A clockwise-turning drone motor needs a seat for its propeller, which hirers take off by hand for every trip. The motor's top has four M3 threads, 5 mm deep, on a 20 mm circle, and a central boss 6 mm across and 2.5 mm high.

The propeller's hub is 32 mm across and 6.5 mm thick, with a 6.1 mm bore that has a 1 mm chamfer at its lower end. Two blind holes in its underside, 3.1 mm wide, 4.5 mm deep and 14 mm apart, take 3 x 12 mm dowel pins, which this piece must hold. A hand nut with 7.5 mm of M6 thread clamps the hub from above. Drag on the propeller must tighten that nut, never loosen it.

Peak load is 1.2 N m and 41 N upward, at up to 3,200 rpm, outdoors. 240 a year.

Seat, stud and pilot must run true, so the piece is turned from 6061-T6 and anodised. The body is 29 mm across and 8 mm high. A 6.1 mm pilot, 3 mm deep, centres it on the motor's boss.

The M6 stud is 14.2 mm long, 7.7 mm more than the hub, and so fills the nut's thread. Its thread is left-handed, because a clockwise rotor's drag turns the hub that way. The thread starts 1.3 mm below the hub's top, and a small cone eases the stud's root.

Two pin holes, 14 mm apart, are reamed to 2.97 mm for a press fit. The pins take the torque, 1.2 N m / 14 mm = 86 N each, so the nut only clamps. An 8 mm body leaves 4 mm of each pin standing in the hub's holes. Four screws sit in 3.5 mm counterbores, with their heads below the hub's seat.

The model, in build123d:

```python
"""Propeller adapter LH."""

import math
from collections import namedtuple
from build123d import *

ROTOR_X, ROTOR_Y = 335, 350
ARM_Z, ARM_ANGLE, ARM_REACH = 390, 42, 325  # reach: from the hinge's joint face to the rotor axis
PLATE, DECK = 2, 35  # deck: room between the frame plates
LOWER_Z = ARM_Z - DECK / 2
ARMS = {"front left": (-1, -1, "CCW", -49), "front right": (1, -1, "CW", 45),
        "rear left": (-1, 1, "CW", 37), "rear right": (1, 1, "CCW", -31)}  # side, end, hand, blade angle
LEAD_IN = 0.5
DOWEL_D = 3
DOWEL_GRIP = 0.03
DOWEL_PLAY = 0.02
KEY_HOLE = 3.05
FRAME_SPACERS = [(i * 36, y) for i in (-1, 1) for y in (-122, -90, 90, 122)]
TRAY_SPACERS = [(i * 51, j * 44) for i in (-1, 1) for j in (-1, 1)]
BOARD_HOLES = [(i * 40, j * 27) for i in (-1, 1) for j in (-1, 1)]
INLET_Y = 138
INLET_SCREW_X = 17
SWITCH_AT = (85, 82)
SWITCH_D = 8
RADIO_Y = 106
RADIO_SCREWS = [(i * 25.5, j * 12) for i in (-1, 1) for j in (-1, 1)]
BLOCK_W = 34
BLOCK_ROOM = (30, 23)
BLOCK_FACE, LOCK_BOSS = 4, (12, 8.5)  # the joint face's wall; length and depth of metal round the lock thread
BLOCK_SCREWS = {1: (-19, -29), -1: (-9, -28)}  # x on the upper and the lower face
SCREW_ROW = 9
BLOCK_DOWELS = (-6, -30)  # set the arm's heading on the lower plate, and with it the gap between the propellers
EAR_R = 5.5
KNUCKLE_W = 22
PIVOT = (EAR_R, 0, EAR_R - DECK / 2)
PIN_D = 4
BUSH_D = 5.5
LOCK_X = -7
WIRE_BORE = 16
TUBE_D, TUBE_WALL, TUBE_START, TUBE_L, TUBE_SCREW_X = 25, 1, 9, 320, 20
RIDGE = (3.5, 16.4)  # half width and height of the flat that seats the tube's screw
GROMMET_X = ARM_REACH - 32
GROMMET_D = 10
MOUNT_TOP = 18
MOUNT_BOTTOM = -16
CLAMP_GAP = 0.6
CLAMP_SEAT = -5
CLAMP_SCREWS = [(x, j * 16.3) for x in (-17, -1) for j in (-1, 1)]
POD_DOWEL_X = 2 * TUBE_START + TUBE_L - TUBE_SCREW_X - ARM_REACH  # clocks the saddle on tube and liner
MOTOR_CIRCLE = 30
MOTOR_SEAT = 15
ADAPTER_D = 29
ADAPTER_H = 8
STUD_D = 6
STUD_L = 14.2
HUB_CIRCLE = 20
DRIVE_PIN_D, DRIVE_PIN_GRIP = 3, 0.03  # the pins carry the torque, so the nut only clamps
DRIVE_SPAN = {"CCW": 20, "CW": 14}  # each hand has its own pin spacing and refuses the other's propeller
THREAD_HAND = {"CCW": "", "CW": " LH"}  # drag tightens either nut
DETENT_CIRCLE = 20
NUT_H = 9
LEG_X, LEG_LEAN, SKID_X, SKID_Z = 80, 25.5, 286, 13
LEG_AXIS_X = SKID_X - (ARM_Z - SKID_Z) * math.tan(math.radians(LEG_LEAN)) - LEG_X
LEG_FRAME = Pos(LEG_AXIS_X, 0, 0) * Rot(0, -LEG_LEAN, 0)
LEG_W = 30
LEG_FLANGE = 6
LEG_SCREWS = (-14, 3.5)
SLEEVE_D = 24
STRUT_D = 20
STRUT_TOP = 2
LEG_LOCK_S = -6
LEG_PLUNGER_S = -32
HATCH_Y = 26
HATCH_T = 1.5
HATCH_SCREWS = [(i * 44, j * 58) for i in (-1, 1) for j in (-1, 1)]
MAST_Y = 66
MAST_D = 6
MAST_L = 58
MAST_SEAT = 4
FOOT_T = 5
FOOT_BOSS = 12
FOOT_CIRCLE = 21
HEAD_H = 11
HEAD_NECK = 10
HEAD_SEAT = 8
FOOT_ANGLES = (45, 135, 210, 330)
MAST_KEY = 5.5
PUCK_PEG_D = 2
PUCK_PEG_Y = -5.6
BOX_W, BOX_L, BOX_BOTTOM, FLOOR_Z = 145, 300, 296.5, 300
POST = 8
POST_X, POST_Y, POST_L = BOX_W / 2 - PLATE - POST / 2, BOX_L / 2 - PLATE - POST / 2, LOWER_Z - 2 * PLATE - FLOOR_Z
STAY, STAY_Y = 6, 90  # four stays hang the floor from the frame and steady the sides
STAY_X = BOX_W / 2 - PLATE - STAY / 2
FRONT_SCREWS, SIDE_SCREWS, STAY_SCREWS = (4, 14), (9, 44), (16, 52)  # above the floor
LEAF_T = 2.5
HINGE_Y, HINGE_Z, LEAF_SCREW, LEAF_SCREW_XS = BOX_L / 2 + LEAF_T, FLOOR_Z - LEAF_T, 10, (-57, -20, 20, 57)
PRESS_NUT = (4.2, 5.6, 1.5)  # for hinge and latches: shank, flange, and the height of each
LATCH_X, LATCH_TOP, LATCH_SIZE, LATCH_SCREW = 45, 368, (24, 8, 24), (8, -6)  # two sprung bolts hold it shut
BOLT_D = 5
GIMBAL_Y = -105
PAN_X = -12
HANGERS = [(i * 25.5, j * 32) for i in (-1, 1) for j in (-1, 1)]
DAMPERS = [(i * 45, j * 19) for i in (-1, 1) for j in (-1, 1)]
SERVO_L = 14
SERVO_BORE = 7
SERVO_CIRCLE = 16
SERVO_LEAD = 8
SERVO_WALL = 2
CHANNEL_W = 5
PAN_Z = 52
PAN_HUB = (31, 9)
PAN_FLANGE_CIRCLE = 40
ROLL_X = -50
YOKE_IN = 34.5
YOKE_T = 8
AXLE_WALL = 5
YOKE_OUT = YOKE_IN + YOKE_T
CAMERA_SCREW_Z = 20
SINK_BASE = (32, 48, 2)
FIN_PITCH = 3.7
PEG_R = 20.5
UP, DOWN = (0, 0, 1), (0, 0, -1)
ON_BASE = (Align.CENTER, Align.CENTER, Align.MIN)
PITCH = {2: 0.4, 2.5: 0.45, 3: 0.5, 4: 0.7, 6: 1}
CLEAR = {2: 2.4, 2.5: 2.9, 3: 3.4, 4: 4.5}
Bore = namedtuple("Bore", "at way d depth kind", defaults=["drill"])


def spot(place, x=0, y=0, z=0):
    return tuple((place * Pos(x, y, z)).position)


def toward(place, x=0, y=0, z=0):
    return tuple(Vector(spot(place, x, y, z)) - place.position)


def circle_of(diameter, count=4, start=45):
    turns = [math.radians(start + 360 * k / count) for k in range(count)]
    return [(diameter / 2 * math.cos(t), diameter / 2 * math.sin(t)) for t in turns]


def arm_frame(side, end):
    heading = math.degrees(math.atan2(end * math.sin(math.radians(ARM_ANGLE)), side * math.cos(math.radians(ARM_ANGLE))))
    return Pos(side * ROTOR_X, end * ROTOR_Y, ARM_Z) * Rot(0, 0, heading) * Pos(-ARM_REACH, 0, 0)


def leg_frame(side):
    return Rot(0, 0, 90 - 90 * side) * Pos(LEG_X, 0, ARM_Z)


def deck_screws(face):
    """Where hinge blocks, leg sockets and spacers are screwed to the upper (1) or the lower (-1) plate."""
    rows = [(arm_frame(side, end), BLOCK_SCREWS[face]) for side, end, *_ in ARMS.values()]
    rows += [(leg_frame(side), LEG_SCREWS) for side in (-1, 1)]
    return [spot(frame, x, j * SCREW_ROW)[:2] for frame, xs in rows for x in xs for j in (-1, 1)] + FRAME_SPACERS


POSTS = [(i * POST_X, j * POST_Y) for i in (-1, 1) for j in (-1, 1)]
STAYS = [(i * STAY_X, j * STAY_Y) for i in (-1, 1) for j in (-1, 1)]
DECK_DOWELS = [spot(arm_frame(side, end), x)[:2] for side, end, *_ in ARMS.values() for x in BLOCK_DOWELS]
BOLTS = [(i * LATCH_X, (BOX_L + LATCH_SIZE[1]) / 2) for i in (-1, 1)]
DOOR_SCREWS = [(x, HINGE_Z + LEAF_SCREW) for x in LEAF_SCREW_XS]
LATCH_SCREWS = [(x + i * LATCH_SCREW[0], LATCH_TOP + LATCH_SCREW[1]) for x, _ in BOLTS for i in (-1, 1)]
SILL_SCREWS = [(x, HINGE_Y - LEAF_SCREW) for x in LEAF_SCREW_XS]
HANGER_SCREWS = [(x, y + GIMBAL_Y) for x, y in HANGERS]
RADIO_SEATS = [(x, y + RADIO_Y) for x, y in RADIO_SCREWS]
FOOT_HOLES = [circle_of(FOOT_CIRCLE, 1, angle)[0] for angle in FOOT_ANGLES]
INLET_SCREWS = [(i * INLET_SCREW_X, INLET_Y) for i in (-1, 1)]
CANOPY_SPACERS = [(x, y + HATCH_Y) for x, y in HATCH_SCREWS]
FRONT_PILLARS, REAR_PILLARS = CANOPY_SPACERS[::2], CANOPY_SPACERS[1::2]
FOOT_SCREWS = [(x, y + MAST_Y - HATCH_Y) for x, y in FOOT_HOLES]
FLOOR_RISE = FLOOR_Z + PLATE - BOX_BOTTOM
BLOCK_WALL = (DECK - BLOCK_ROOM[1]) / 2
FAN_LEAD = 2.5 * FIN_PITCH
AXLE_SCREWS = circle_of(SERVO_CIRCLE - 2, 2, 90)
PAN_STATOR = Plane((PAN_X, 0, PAN_Z + SERVO_L), x_dir=(1, 0, 0), z_dir=UP)
ROLL_STATOR = Plane((ROLL_X - SERVO_L, 0, 0), x_dir=(0, 1, 0), z_dir=(-1, 0, 0))
TILT_STATOR = Plane((0, YOKE_IN, 0), x_dir=UP, z_dir=(0, 1, 0))


def rotor_face(stator):
    return Plane(stator.offset(-SERVO_L).origin, x_dir=stator.x_dir, z_dir=-stator.z_dir)


def through(points, d=CLEAR[3], thickness=PLATE):
    return [Bore((x, y, thickness), DOWN, d, thickness) for x, y in points]


def servo_bores(face, lead=False, sunk=0):
    """Wire bore and screw holes in the wall behind a motor's face; z of the plane points into that wall."""
    bore = lambda x, y, z, *size: Bore(tuple(face.from_local_coords((x, y, z))), tuple(face.z_dir), *size)
    bores = [bore(0, 0, 0, SERVO_BORE + 0.2, SERVO_WALL + CHANNEL_W, "flat") if sunk else bore(0, 0, 0, SERVO_BORE + 0.2, SERVO_WALL)]
    bores += [bore(x, y, 0, CLEAR[2], SERVO_WALL) for x, y in circle_of(SERVO_CIRCLE)]
    bores += [bore(x, y, SERVO_WALL + sunk, 4.3, sunk, "flat")._replace(way=tuple(-face.z_dir)) for x, y in circle_of(SERVO_CIRCLE) if sunk]
    return bores + [bore(SERVO_LEAD, 0, 0, 4.5, SERVO_WALL)] * lead


def from_behind(bores):
    return [bore._replace(at=tuple(Vector(bore.at) + Vector(bore.way) * bore.depth), way=tuple(-Vector(bore.way))) for bore in bores]


def adapter_bores(hand):
    return ([Bore((x, y, ADAPTER_H), DOWN, 6, 3.5, "flat") for x, y in circle_of(HUB_CIRCLE)]
            + [Bore((x, y, ADAPTER_H - 3.5), DOWN, CLEAR[3], ADAPTER_H - 3.5) for x, y in circle_of(HUB_CIRCLE)]
            + [Bore((x, y, ADAPTER_H), DOWN, DRIVE_PIN_D - DRIVE_PIN_GRIP, ADAPTER_H, "ream") for x, y in circle_of(DRIVE_SPAN[hand], 2, 0)]
            + [Bore((0, 0, 0), UP, 6.1, 3)])


BORES = {
    "Lower plate": through(deck_screws(-1) + TRAY_SPACERS + POSTS + STAYS + BOARD_HOLES + INLET_SCREWS)
    + [Bore((x, y, PLATE), DOWN, DOWEL_D + DOWEL_PLAY, PLATE, "ream") for x, y in DECK_DOWELS] + through(BOLTS, BOLT_D + 0.3) + through([SWITCH_AT], SWITCH_D + 0.2),
    "Upper plate": through(deck_screws(1) + REAR_PILLARS),
    "Avionics tray": through(TRAY_SPACERS + FRONT_PILLARS),
    "Hatch": through(HATCH_SCREWS + FOOT_SCREWS, thickness=HATCH_T) + through([(0, MAST_Y - HATCH_Y)], 6, HATCH_T),
    "Box front": through([(i * POST_X, FLOOR_RISE + h) for i in (-1, 1) for h in FRONT_SCREWS]),
    "Box door": through([(x, z - BOX_BOTTOM) for x, z in DOOR_SCREWS]) + through([(x, z - BOX_BOTTOM) for x, z in LATCH_SCREWS], PRESS_NUT[0]),
    "Box side": through([(i * y, FLOOR_RISE + h) for i in (-1, 1) for y, heights in ((POST_Y, SIDE_SCREWS), (STAY_Y, STAY_SCREWS)) for h in heights]),
    "Box floor": through(HANGER_SCREWS + STAYS + RADIO_SEATS) + through(SILL_SCREWS, PRESS_NUT[0]),
    "Battery guide": [],
    "Damper ring": through(HANGERS + DAMPERS),
    "Gimbal carrier": through(DAMPERS) + through(circle_of(PAN_FLANGE_CIRCLE, 2, 30) + circle_of(PAN_FLANGE_CIRCLE, 2, -30), CLEAR[2]),
    "Hinge block": [Bore((x, j * SCREW_ROW, face * DECK / 2), (0, 0, -face), 3, BLOCK_WALL + 0.5, "tap")
                    for face, xs in BLOCK_SCREWS.items() for x in xs for j in (-1, 1)]
    + [Bore((x, 0, -DECK / 2), UP, DOWEL_D - DOWEL_GRIP, BLOCK_WALL, "ream") for x in BLOCK_DOWELS]
    + [Bore((LOCK_X, 0, DECK / 2), DOWN, 4, LOCK_BOSS[1], "tap"),
       Bore((PIVOT[0], BLOCK_W / 2, PIVOT[2]), (0, -1, 0), BUSH_D, BLOCK_W, "ream"),
       Bore((0, 0, 0), (-1, 0, 0), WIRE_BORE, BLOCK_FACE)],
    "Arm socket": [Bore((TUBE_START, 0, 0), (-1, 0, 0), WIRE_BORE, TUBE_START),
                   Bore((PIVOT[0], KNUCKLE_W / 2, PIVOT[2]), (0, -1, 0), PIN_D, KNUCKLE_W, "ream"),
                   Bore((TUBE_SCREW_X, 0, RIDGE[1]), DOWN, 3, 4.3, "tap")],
    "Arm tube": [*(Bore((x - TUBE_START, 0, TUBE_D / 2), DOWN, KEY_HOLE, 2) for x in (TUBE_SCREW_X, ARM_REACH + POD_DOWEL_X)),
                 Bore((GROMMET_X - TUBE_START, 0, TUBE_D / 2), DOWN, GROMMET_D, 4)],
    "Tube liner": [Bore((-TUBE_D / 2 + TUBE_WALL, 0, TUBE_SCREW_X - TUBE_START), (1, 0, 0), CLEAR[3], 2)],
    "Motor saddle": [Bore((x, y, CLAMP_GAP / 2), UP, 3, 9, "blind tap") for x, y in CLAMP_SCREWS]
    + [Bore((x, y, CLAMP_GAP / 2), UP, 6, MOTOR_SEAT - CLAMP_GAP / 2, "flat") for x, y in circle_of(MOTOR_CIRCLE)]
    + [Bore((x, y, MOTOR_SEAT), UP, CLEAR[3], MOUNT_TOP - MOTOR_SEAT) for x, y in circle_of(MOTOR_CIRCLE)]
    + [Bore((POD_DOWEL_X, 0, MOUNT_TOP), DOWN, DOWEL_D - DOWEL_GRIP, MOUNT_TOP - TUBE_D / 2 + 0.5, "ream")],
    "Motor cradle": [Bore((x, y, -CLAMP_GAP / 2), DOWN, CLEAR[3], 6) for x, y in CLAMP_SCREWS]
    + [Bore((x, y, MOUNT_BOTTOM), UP, 6, CLAMP_SEAT - MOUNT_BOTTOM, "flat") for x, y in CLAMP_SCREWS],
    **{f"Propeller adapter{mark}": adapter_bores(hand) for hand, mark in THREAD_HAND.items()},
    **{f"Propeller nut{mark}": [Bore((0, DETENT_CIRCLE / 2, NUT_H), DOWN, 3, NUT_H, "tap")] for mark in THREAD_HAND.values()},  # for its detent
    "Leg socket": [Bore((x, j * SCREW_ROW, face * DECK / 2), (0, 0, -face), 3, LEG_FLANGE + 0.5, "tap")
                   for face in (-1, 1) for x in LEG_SCREWS for j in (-1, 1)]
    + [Bore(spot(LEG_FRAME, 0, -LEG_W / 2, LEG_LOCK_S), (0, 1, 0), CLEAR[4], 6),
       Bore(spot(LEG_FRAME, 0, LEG_W / 2, LEG_LOCK_S), (0, -1, 0), 4, 5.5, "tap"),
       Bore(spot(LEG_FRAME, SLEEVE_D / 2, 0, LEG_PLUNGER_S), toward(LEG_FRAME, -1), 3, 2.5, "tap")],
    "Leg strut": [Bore((0, -STRUT_D / 2, LEG_LOCK_S - STRUT_TOP), (0, 1, 0), 4.2, STRUT_D)],
    "Mast foot": [Bore((x, y, 0), UP, 3, FOOT_T, "tap") for x, y in FOOT_HOLES] + [Bore((0, FOOT_BOSS / 2, MAST_SEAT + MAST_KEY), (0, -1, 0), 2, 3.3, "tap")],
    "Mast": [Bore((0, MAST_D / 2, z), (0, -1, 0), 2.05, 1.5) for z in (MAST_KEY, MAST_L - MAST_KEY)],
    "Mast head": [Bore((0, HEAD_NECK / 2, HEAD_H - HEAD_SEAT + MAST_KEY), (0, -1, 0), 2, 2.3, "tap"), Bore((0, PUCK_PEG_Y, 0), UP, PUCK_PEG_D + 0.2, 2, "blind")],
    "Box post": [Bore((0, 0, POST_L), DOWN, 3, 8, "blind tap")]
    + [Bore((0, -POST / 2, h), (0, 1, 0), 3, POST, "tap") for h in FRONT_SCREWS]
    + [Bore((-POST / 2, 0, h), (1, 0, 0), 3, POST, "tap") for h in SIDE_SCREWS],
    "Box stay": [Bore((0, 0, POST_L), DOWN, 3, 8, "blind tap"), Bore((0, 0, 0), UP, 3, 8, "blind tap")]
    + [Bore((-STAY / 2, 0, h), (1, 0, 0), 3, STAY, "tap") for h in STAY_SCREWS],
    "Stub axle": [Bore((x, y, 0), UP, CLEAR[2], 1.5) for x, y in AXLE_SCREWS],
    "Pan arm": from_behind(servo_bores(ROLL_STATOR, lead=True)) + servo_bores(rotor_face(PAN_STATOR), sunk=PAN_HUB[1] - SERVO_WALL),
    "Yoke": from_behind(servo_bores(TILT_STATOR, lead=True)) + servo_bores(rotor_face(ROLL_STATOR), sunk=YOKE_T - SERVO_WALL)
    + [Bore((0, -YOKE_IN - AXLE_WALL, z), (0, 1, 0), 2, AXLE_WALL, "tap") for _, z in AXLE_SCREWS]
    + [Bore((0, -YOKE_IN - AXLE_WALL, 0), (0, 1, 0), SERVO_BORE + 0.1, AXLE_WALL), Bore((-PEG_R, -YOKE_OUT, 0), (0, 1, 0), DOWEL_D - DOWEL_GRIP, YOKE_T, "ream")],
    "Camera heat sink": through([(0, j * CAMERA_SCREW_Z) for j in (-1, 1)] + [(FAN_LEAD, 0)], CLEAR[2], SINK_BASE[2]),
}


def rod(at, way, d, length, mode=Mode.ADD):
    with Locations(Plane(at, z_dir=way)):
        Cylinder(d / 2, length, align=ON_BASE, mode=mode)


def hollow(at, way, d, length):
    rod(at, way, d, length, Mode.SUBTRACT)


def outline(points, radius=0, plane=Plane.XY):
    """A sketch through the points, with all corners rounded if a radius is given."""
    with BuildSketch(plane, mode=Mode.PRIVATE) as sketch:
        with BuildLine():
            Polyline(*points, close=True)
        make_face()
        if radius:
            fillet(sketch.vertices(), radius)
    return sketch.sketch


def turned(profile):
    """Revolves (radius, z) points about z."""
    revolve(outline(profile, plane=Plane.XZ), Axis.Z)


def cut_bores(bores):
    for bore in bores:
        hollow(bore.at, bore.way, bore.d, bore.depth)
        if bore.kind == "blind tap":
            hollow(bore.at, bore.way, bore.d - PITCH[bore.d], bore.depth + 3 * PITCH[bore.d])


def drill_holes(name):
    cut_bores(BORES[name])


ADAPTER_PROFILE = [(ADAPTER_D / 2, 0), (ADAPTER_D / 2, ADAPTER_H - LEAD_IN), (ADAPTER_D / 2 - LEAD_IN, ADAPTER_H),
                   (STUD_D / 2 + 0.4, ADAPTER_H), (STUD_D / 2, ADAPTER_H + 0.8),  # the stud's root is eased
                   (STUD_D / 2, ADAPTER_H + STUD_L - 0.7), (STUD_D / 2 - 0.7, ADAPTER_H + STUD_L)]
name = "Propeller adapter LH"

with BuildPart() as adapter:
    turned([(0, 0), *ADAPTER_PROFILE, (0, ADAPTER_H + STUD_L)])
    drill_holes(name)

result = adapter.part
```
